The drive wheel of a warehouse robot needs a rim between its reducer's hub and a moulded-on tyre.

- Hub: flange face as datum, pilot 96 mm across (h6) and 45 mm long, eight M6 threads on a 111 mm circle, 9.5 mm deep
- Tyre: polyurethane, 150 mm outside, 8 mm thick, 45 mm wide, bonded for life
- Peak torque 35 N m; radial load up to 425 N
- Worn wheels are changed from the outside, with the hub left in place
- Nothing on the rim may stand beyond the tyre's outer face
- Yearly need: 400

Hub and tyre leave a ring from 96 to 134 mm across and 45 mm wide. I keep it solid: in 6061 it weighs about 0.8 kg, and a web would add turning time to save little. Turning also keeps the tyre's seat true to the pilot bore. The bore is finished to H7, so it slides on to the pilot with at most 0.057 mm of play. The seat is knurled, so the tyre holds by shape as well as by bond.

Eight M6 x 45 screws pass right through from the outside. Their heads sink into 11 mm counterbores, 7 mm deep, which puts them 1 mm below the face. That leaves 38 mm of rim under each head, so 7 mm of screw reaches the hub's thread. At peak torque each screw's share is 35 / 0.0555 / 8 = 79 N, which friction under the clamped faces carries easily.

A 1 mm chamfer at the inner end of the bore leads the rim on to the pilot.

CAD program (OpenSCAD, mm):

```openscad
// Rim. The knurl on the tyre's seat is not drawn.

$fn = 192;

WHEEL_W = 45;
RIM_D = 134;
HUB_D = 96;
WHEEL_SCREWS = 8;
WHEEL_CIRCLE = 111;
WHEEL_SINK_D = 11;
WHEEL_SINK = 7;
CLEAR_6 = 6.6;  // ISO 273, medium
eps = 0.01;

module wheel_hole() {
    translate([0, 0, -eps])
        cylinder(d = CLEAR_6, h = WHEEL_W + 2 * eps);
    translate([0, 0, WHEEL_W - WHEEL_SINK])
        cylinder(d = WHEEL_SINK_D, h = WHEEL_SINK + eps);
}

module rim() {
    difference() {
        // A profile of (radius, z) points, to be revolved about z.
        rotate_extrude()
            polygon([
                [HUB_D / 2 + 1, 0],
                [RIM_D / 2, 0],
                [RIM_D / 2, WHEEL_W],
                [HUB_D / 2, WHEEL_W],
                [HUB_D / 2, 1]
            ]);
        for (k = [0 : WHEEL_SCREWS - 1])
            rotate([0, 0, 360 * k / WHEEL_SCREWS])
                translate([WHEEL_CIRCLE / 2, 0, 0])
                    wheel_hole();
    }
}

rim();
```
